The drive electronics of a vacuum pump sit in a box that plugs onto the pump's side. This part is its pump-side half. Datum: plug axis and outside of the back wall; x along, y up, z away from the pump, in mm.
- Plug: shell 19.96, z -7 to 2, with 3.1 holes above and below at z -3.5; its ring behind, from z -7 on, is 30 across and turns by 30 degrees to lock.
- Board: 68 x 35, centre (23, -6.5), underside z 5, M3 at (50.75, 7) and (-7, -20).
- Transistors heat a soft pad, 12 x 32 x 3.5, at (33, -6.5).
- Lid: rim z 11, 74 x 41 plus a bead 0.5 proud all round, same centre.
- Lead: 6 diameter at y 0, z 8, leaving towards +x under a strap with M3 at x 64.5, y ±6.25.
- Earth ring: M3 at (54.5, -21.5), z 10.
- Pump: 26 behind the wall.
- Shields the board; 3,000 a year.

Pillars, bosses, fins and a cable bed in one thin shell would take long to mill; at 3,000 a year a die casting pays. Zinc fills 2 mm walls well, shields the board and carries its heat. It is heavy, which a box this small can bear.

Six fins, 32 mm wide and 16 mm high, stand on the back behind the transistors and add about 60 cm² of surface. The board squeezes the soft pad from 3.5 to 3 mm, so it touches both sides.

A 26 mm boss surrounds the plug. It is cored undersize and bored to 20 mm, and two M3 set screws enter the shell's holes. The plug's ring begins at z -7 and has to turn, so the boss ends at z -6.7: one that filled the whole 7 mm would sit hard against the ring, and this one leaves it 0.3 mm of clearance. The earth screw has its own boss, which lifts the ring over the board's parts. The lead lies in an open bed with a rounded mouth, so it can be laid in with the board already soldered on. All walls have at least 1.5 degrees of draft.

The part in FreeCAD (millimetres):

```python
"""Drive housing. The axes are the brief's, but "up", "level" and "under" in the comments here refer to z, not y."""

import math

import FreeCAD as App
import Part
from FreeCAD import Vector

M3_D, M3_PITCH = 3, 0.5
PORT_R = 43.5
RING_TO = 23
PLUG_D = 20
MODULE_R, MODULE_L, MODULE_W, MODULE_MID, MODULE_CORNER = 73.5, 74, 41, (23, -6.5), 4
HOUSING_H = 11
CAST_WALL = 2
DRAFT = 1.5
BEAD_W = 0.5
BEAD_H = 1
BOSS_D, BOSS_H = 26, MODULE_R - PORT_R - RING_TO  # this height reaches the plug's ring
RING_GAP = 0.3  # the boss stops short of the ring by this, so that the ring can turn
GRUB_AT = (90, 270)
GRUB_L = 4
FINS, FIN_PITCH, FIN_MID, FIN_T, FIN_W, FIN_H, FIN_CORNER = 6, 7.5, (39.5, -7.5), 2.2, 32, 16, 2
RIB_AT, RIB_L, RIB_T, RIB_H = (61.5, -19.5), 6, 2.4, 21.5
PILLARS, PILLAR_D, PILLAR_TAPPING = [(50.75, 7), (-7, -20)], 6.5, (7, 8.5)
OUTLET_X = 64.5
OUTLET_L = 7
OUTLET_W = 19
OUTLET_H = 7
OUTLET_SCREW_PITCH = 12.5
LEAD_D, LEAD_Z, STRAP_Z, OUTLET_MOUTH_R = 6, 8, HOUSING_H - BEAD_H, 0.8  # the clamp squeezes the lead by a sixth, behind a rounded mouth
BOARD_Z = 5
BOND_AT, BOND_W, BOND_Z, LUG_SPOT = (55, -22), 8, 10, (54.5, -21.5)  # the earth core's own screw, on a boss that lifts its ring over the board's parts

SLOPE = math.tan(math.radians(DRAFT))


def rectangle(length, width, corner, at, z):
    """A wire around a level rectangle, with rounded corners unless corner is 0."""
    x, y = length / 2 - corner, width / 2 - corner
    centres = [Vector(at[0] + i * x, at[1] + j * y, z) for i, j in ((1, 1), (-1, 1), (-1, -1), (1, -1))]
    if not corner:
        return Part.makePolygon(centres + centres[:1])
    arcs = [Part.makeCircle(corner, c, Vector(0, 0, 1), 90 * i, 90 * i + 90) for i, c in enumerate(centres)]
    edges = []
    for arc, following in zip(arcs, arcs[1:] + arcs[:1]):
        edges += [arc, Part.makeLine(arc.Vertexes[-1].Point, following.Vertexes[0].Point)]
    return Part.Wire(edges)


def drafted_block(length, width, corner, at, z, height, root=0):
    """A block of the given size at z that narrows along its height, up or down; a root carries it on below z."""
    wires = []
    for rise in (-root, height):
        inset = rise * math.copysign(SLOPE, height)
        wires.append(rectangle(length - 2 * inset, width - 2 * inset, corner and corner - inset, at, z + rise))
    return Part.makeLoft(wires, True, True)


def drafted_pin(diameter, at, z, height):
    """A round pin of the given diameter at z that narrows along its height, up or down."""
    radius = diameter / 2
    tip = radius - abs(height) * SLOPE
    if height < 0:
        return Part.makeCone(tip, radius, -height, Vector(*at, z + height))
    return Part.makeCone(radius, tip, height, Vector(*at, z))


def tapped(depth, drilled, at, z):
    """The room of a blind tapped hole under z."""
    thread = Part.makeCylinder(M3_D / 2, depth, Vector(*at, z - depth))
    return thread.fuse(Part.makeCylinder((M3_D - M3_PITCH) / 2, drilled, Vector(*at, z - drilled)))


def through(diameter, at):
    """The room of an upright hole through the whole housing."""
    return Part.makeCylinder(diameter / 2, FIN_H + HOUSING_H + 2, Vector(*at, -FIN_H - 1))


def module_tub(rim, depth, inset=0):
    """The drafted outside of a module shell under its rim, or with an inset its hollow."""
    tub = drafted_block(MODULE_L - 2 * inset, MODULE_W - 2 * inset, MODULE_CORNER - inset, MODULE_MID, rim, inset - depth)
    bottom = rim + inset - depth
    return tub.makeFillet(0.5 if inset else 1, [e for e in tub.Edges if e.CenterOfMass.z < bottom + 0.01])


def cooling_fin(x):
    fin = drafted_block(FIN_T, FIN_W, 0, (x, FIN_MID[1]), CAST_WALL / 2, -FIN_H - CAST_WALL / 2)
    return fin.makeFillet(FIN_CORNER, [e for e in fin.Edges if e.CenterOfMass.z < -FIN_H + 0.01 and e.Length < FIN_T])


def drive_housing_casting():
    wall_x, end_x = MODULE_MID[0] + MODULE_L / 2 - CAST_WALL / 2, OUTLET_X + OUTLET_L / 2

    # outside
    bead = drafted_block(MODULE_L + 2 * BEAD_W, MODULE_W + 2 * BEAD_W, MODULE_CORNER + BEAD_W, MODULE_MID, HOUSING_H, -BEAD_H)
    fins = [cooling_fin(FIN_MID[0] + (i - (FINS - 1) / 2) * FIN_PITCH) for i in range(FINS)]
    boss = drafted_pin(BOSS_D, (0, 0), CAST_WALL, RING_GAP - BOSS_H - CAST_WALL)
    # a pillar's seam is turned to -y, where the fin through the first one swallows it
    pillars = [
        drafted_pin(PILLAR_D, at, CAST_WALL, -BOSS_H - CAST_WALL).rotated(Vector(*at, 0), Vector(0, 0, 1), -90)
        for at in PILLARS
    ]
    casting = module_tub(HOUSING_H, HOUSING_H).multiFuse([bead, *fins]).removeSplitter()
    casting = casting.multiFuse([boss, *pillars]).removeSplitter()

    # roots of the fins and pillars on the back
    level = [f for f in casting.Faces if f.BoundBox.ZMin > -0.1 and f.BoundBox.ZMax < 0.1]
    back = max(level, key=lambda face: face.Area)
    beside_wall = Part.Vertex(wall_x, FIN_MID[1], 0)
    end_fin = min(back.Edges, key=lambda edge: edge.distToShape(beside_wall)[0])
    outline = back.OuterWire
    roots = [e for wire in back.Wires if not wire.isSame(outline) for e in wire.Edges]
    casting = casting.makeFillet(0.6, [end_fin, *roots])

    # inside
    casting = casting.cut(module_tub(HOUSING_H, HOUSING_H, CAST_WALL))
    posts = [drafted_pin(PILLAR_D, at, CAST_WALL, BOARD_Z - CAST_WALL) for at in PILLARS]
    bond = drafted_block(BOND_W, BOND_W, 1.5, BOND_AT, CAST_WALL, BOND_Z - CAST_WALL, root=CAST_WALL / 2)
    casting = casting.multiFuse([*posts, bond]).removeSplitter()

    # rib and lead outlet
    rib = drafted_block(RIB_L, RIB_T, 0.8, RIB_AT, STRAP_Z, -RIB_H)
    outlet = drafted_block(end_x - wall_x, OUTLET_W, 0.6, ((wall_x + end_x) / 2, 0), STRAP_Z, -OUTLET_H)
    casting = casting.multiFuse([rib, outlet]).removeSplitter()

    low, high = LEAD_Z - LEAD_D / 2, LEAD_Z + LEAD_D / 2 + 1
    half_top = (LEAD_D + 0.7) / 2
    half = half_top - (high - low) * math.tan(math.radians(2 * DRAFT))
    profile = Part.makePolygon([
        Vector(end_x, -half, low),
        Vector(end_x, half, low),
        Vector(end_x, half_top, high),
        Vector(end_x, -half_top, high),
        Vector(end_x, -half, low),
    ])
    bed = Part.Face(profile).extrude(Vector(wall_x - end_x - CAST_WALL, 0, 0))
    bed = bed.makeFillet(LEAD_D / 2 - 0.2, [e for e in bed.Edges if e.CenterOfMass.z < low + 0.01 and e.BoundBox.XLength > 1])
    casting = casting.cut(bed)
    mouth = Vector(end_x, 0, LEAD_Z)
    return casting.makeFillet(OUTLET_MOUTH_R, [e for e in casting.Edges if (e.CenterOfMass - mouth).Length < LEAD_D / 2 + 1])


holes = [through(PLUG_D, (0, 0))]
holes += [tapped(*PILLAR_TAPPING, at, BOARD_Z) for at in PILLARS]
holes += [through(M3_D, (OUTLET_X, side * OUTLET_SCREW_PITCH / 2)) for side in (-1, 1)]
holes.append(through(M3_D, LUG_SPOT))
for angle in GRUB_AT:
    out = App.Rotation(Vector(0, 0, 1), angle).multVec(Vector(1, 0, 0))
    holes.append(Part.makeCylinder(M3_D / 2, 2 * GRUB_L, out * (BOSS_D / 2) + Vector(0, 0, -BOSS_H / 2), out * -1))

housing = drive_housing_casting()
for hole in holes:
    housing = housing.cut(hole)

result = housing
Part.show(result)
```
